This cover closes a micro servo's gear chamber and steadies two axes. Sizes in mm from the middle of its rim, X toward the lead, Z outward.
- Chassis: pocket 23.2×12.4. A groove, 2.4 wide and 1 deep, crosses each end wall from Z −0.1 and must hold the servo.
- Output gear, X 5.4: wheel Ø9.64 to Z 8.6, collar Ø5.8 to Z 9.8, journal Ø4.9 to Z 11; 40 N sideways.
- Its lug, 2.2 wide, radius 4.8, Z 8.6 to 9.8, centred on +X, must stop at ±95° under 0.15 N m.
- Steel pin Ø1, X −0.6, tip at Z 10.2, 25 N; its gear is Ø3.76 up to Z 8.7.
- Below Z 4.6, wheels up to Ø9.72 turn on both axes; pinion Ø2.4 at X −6.2.
- Body's lip: 0.8 high, 10.1 wide.
- Four Ø1 thread-forming screws, X ±10.1, Y ±4.7, tips at Z 4.5.
- Yearly: 200,000.

Two axes end in this part, so bearing, pin seat and stops are formed by one mould core, in ABS.

The main chamber has a 1 mm roof at Z 7. Only the output gear and the last pinion need more height, so a round boss and a narrow lobe rise over them to Z 11.

The journal runs in a 5.0 mm bore, 1 mm long. At 40 N over the 0.8 mm left by its chamfer, the pressure is about 10 MPa. The pin's seat is nominally 0.015 mm tight, to hold the cover on until the screws are in.

Two ribs hang 1.2 mm from the ceiling and run into the boss wall, which backs them when the lug strikes at 95°.

Each end has a rib 0.8 mm proud and 2.2 mm wide for the chassis groove. The chamber's rounded ends leave solid corners for 0.8 mm pilot holes, 5.8 mm deep.

The model, in build123d:

```python
"""Gear cover. Origin: the middle of its rim."""

from collections import namedtuple
from build123d import *

LENGTH, THICK, HEIGHT = 23, 12.2, 23
GEAR_SEAM = 16
CORNER_R, EDGE_R = 0.4, 0.3
DRAFT = 0.5
WALL = 1.0
INSIDE_R = 0.25
LEAD_IN, SMALL_CHAMFER = 0.3, 0.2
RIB_PROUD, RIB_WIDTH, RIB_R = 0.8, 2.2, 0.25
BOSS_D, BOSS_H = 11.9, 4
LOBE_X, LOBE_D = -1.7, 5.8
PIP_D, PIP_H = 2.4, 0.3
DIMPLE_X, DIMPLE_D, DIMPLE_DEPTH = -7.6, 1.6, 0.3
BOSS_ROOM_D, LOBE_ROOM_D = THICK - 2 * WALL, 4.3
STANDOFF = 0.15  # between faces that must not hold the case open
COVER_H = HEIGHT - GEAR_SEAM
BOSS_TOP = HEIGHT + BOSS_H
CEILING = BOSS_TOP - WALL
SCREW_INSET = 1.4
PILOT_D = 0.8
PILOT_DEPTH = 5.8
SCREWS = [(i * (LENGTH / 2 - SCREW_INSET), j * (THICK / 2 - SCREW_INSET)) for i in (1, -1) for j in (1, -1)]
TIP_CLEARANCE = 0.2
Stage = namedtuple("Stage", "module pinion wheel centres face shift pinion_d wheel_d backlash clearance", defaults=[TIP_CLEARANCE])
STAGE_1 = Stage(0.2, 9, 47, 5.6, 0.8, 0.6, 2.4, 9.62, 0.06, clearance=0.35)  # with room for its two PA6 gears to swell in damp air
STAGE_2 = Stage(0.25, 10, 38, 6, 1.1, 0.65, 3.26, 9.72, 0.03)
STAGE_4 = Stage(0.35, 8, 25, STAGE_2.centres, 3.6, 0.4, 3.76, 9.64, 0.01)
JOURNAL_PLAY = 0.1
PIN_PRESS = 0.015
OUTPUT_X = 5.4
IDLER_X = OUTPUT_X - STAGE_4.centres
MOTOR_X = IDLER_X - STAGE_1.centres
PIN_D, PIN_L, PIN_Z = 1, 12, 14.2
PIN_BOSS_D, BRIDGE_Z = 3.2, 24.9
JOURNAL_D = 4.9
TRAVEL, OVERRUN = 90, 5  # each way under control, and on from there to the stops
LUG_W = 2.2
STOP_W = 1.6
STOP_R = 3.1
STOP_Y = 2.4
STOP_H = 1.2
UP = (Align.CENTER, Align.CENTER, Align.MIN)
DOWN = (Align.CENTER, Align.CENTER, Align.MAX)


def level(z):
    return Plane.XY.offset(z)


def drafted(outline, z, height, angle=DRAFT, end_r=0.0):
    """Each face of the outline at level z, drawn up by height (down, if negative) and narrowing on its way; end_r rounds its far end."""
    prisms = []
    for face in outline.faces():
        with BuildPart() as prism:
            with BuildSketch(level(z)):
                add(face)
            extrude(amount=height)
            draft(prism.faces() - prism.faces().filter_by(Plane.XY), Plane((0, 0, z), z_dir=(0, 0, height)), angle)
            if end_r:
                fillet(prism.edges().group_by(Axis.Z)[-1 if height > 0 else 0], end_r)
        prisms.append(prism.part)
    return prisms


def case_outline(proud=0.0, radius=CORNER_R):
    with BuildSketch() as outline:
        RectangleRounded(LENGTH + 2 * proud, THICK, radius)
    return outline.sketch


def room_outline(inset=0.0):
    """The inside of the case: round about the motor and the gears, which leaves the corners solid for the screws."""
    with BuildSketch() as room:
        with Locations(((MOTOR_X + OUTPUT_X) / 2, 0)):
            SlotCenterToCenter(OUTPUT_X - MOTOR_X, THICK - 2 * (WALL + inset))
        with Locations((WALL + inset - LENGTH / 2, 0)):
            Rectangle(LENGTH, THICK, align=(Align.MAX, Align.CENTER), mode=Mode.SUBTRACT)
    return room.sketch


def boss_outline(boss_d, lobe_d, lobe_x):
    with BuildSketch() as boss:
        with Locations((OUTPUT_X, 0)):
            Circle(boss_d / 2)
        with Locations(((lobe_x + OUTPUT_X) / 2, 0)):
            SlotCenterToCenter(OUTPUT_X - lobe_x, lobe_d)
        fillet(boss.vertices().filter_by(lambda v: lobe_x < v.X < OUTPUT_X and abs(v.Y) < boss_d / 3), CORNER_R)
    return boss.sketch


def lead_in(d, z, way, size=LEAD_IN):
    """The cone that chamfers a hole of diameter d at its mouth z; way is +1 if the hole runs up from there."""
    with BuildPart() as cone:
        with Locations(Location((0, 0, z), (0 if way > 0 else 180, 0, 0))):
            Cone(d / 2 + size, d / 2, size, align=UP)
    return cone.part


top, ceiling = BOSS_TOP - GEAR_SEAM, CEILING - GEAR_SEAM
with BuildPart() as cover:
    add(drafted(case_outline(), 0, COVER_H, end_r=EDGE_R))
    # End ribs, which sit in the grooves of the chassis pocket
    add(drafted(case_outline(RIB_PROUD, RIB_R), 0, RIB_WIDTH))
    # Boss over the output gear, lobe over the last pinion
    add(drafted(boss_outline(BOSS_D, LOBE_D, LOBE_X), COVER_H - WALL / 2, BOSS_H + WALL / 2, end_r=EDGE_R))
    with Locations((LOBE_X, 0, top)):
        Cone(PIP_D / 2, PIP_D / 2 - PIP_H / 3, PIP_H, align=UP)
    with Locations((DIMPLE_X, 0, COVER_H)):
        Cone(DIMPLE_D / 2 - DIMPLE_DEPTH / 3, DIMPLE_D / 2, DIMPLE_DEPTH, align=DOWN, mode=Mode.SUBTRACT)
    # Gear chamber
    add(drafted(room_outline(), 0, COVER_H - WALL, end_r=INSIDE_R), mode=Mode.SUBTRACT)
    add(drafted(boss_outline(BOSS_ROOM_D, LOBE_ROOM_D, IDLER_X - WALL / 2), 0, ceiling, end_r=INSIDE_R), mode=Mode.SUBTRACT)
    # Bridge with the upper seat of the idler pin, whose grip keeps the cover on until the screws are in
    with Locations((IDLER_X, 0, ceiling)):
        Box(PIN_BOSS_D, (LOBE_D + LOBE_ROOM_D) / 2, CEILING - BRIDGE_Z, align=DOWN)
    with Locations((IDLER_X, 0, PIN_Z + PIN_L + STANDOFF - GEAR_SEAM)):
        Cylinder((PIN_D - PIN_PRESS) / 2, BOSS_H, align=DOWN, mode=Mode.SUBTRACT)
    with Locations((IDLER_X, 0)):
        add(lead_in(PIN_D - PIN_PRESS, BRIDGE_Z - GEAR_SEAM, 1), mode=Mode.SUBTRACT)
    # Two stops for the output gear's lug
    with BuildSketch(level(ceiling)):
        for side in (-1, 1):
            with Locations(Location((OUTPUT_X, 0), side * (TRAVEL + OVERRUN))), Locations((BOSS_D / 4, side * (LUG_W + STOP_W) / 2)):
                Rectangle(BOSS_D / 2, STOP_W)
        with Locations((OUTPUT_X, 0)):
            Circle((BOSS_D + BOSS_ROOM_D) / 4, mode=Mode.INTERSECT)
            Circle(STOP_R, mode=Mode.SUBTRACT)
            Rectangle(BOSS_D, 2 * STOP_Y, mode=Mode.SUBTRACT)
    extrude(amount=-STOP_H)
    # Output bearing
    with Locations((OUTPUT_X, 0, ceiling)):
        Cylinder((JOURNAL_D + JOURNAL_PLAY) / 2, WALL, align=UP, mode=Mode.SUBTRACT)
        add(lead_in(JOURNAL_D + JOURNAL_PLAY, 0, 1, SMALL_CHAMFER), mode=Mode.SUBTRACT)
    # Pilot holes of the case screws
    with Locations(*SCREWS):
        Cylinder(PILOT_D / 2, PILOT_DEPTH, align=UP, mode=Mode.SUBTRACT)
        add(lead_in(PILOT_D, 0, 1), mode=Mode.SUBTRACT)

result = cover.part
```
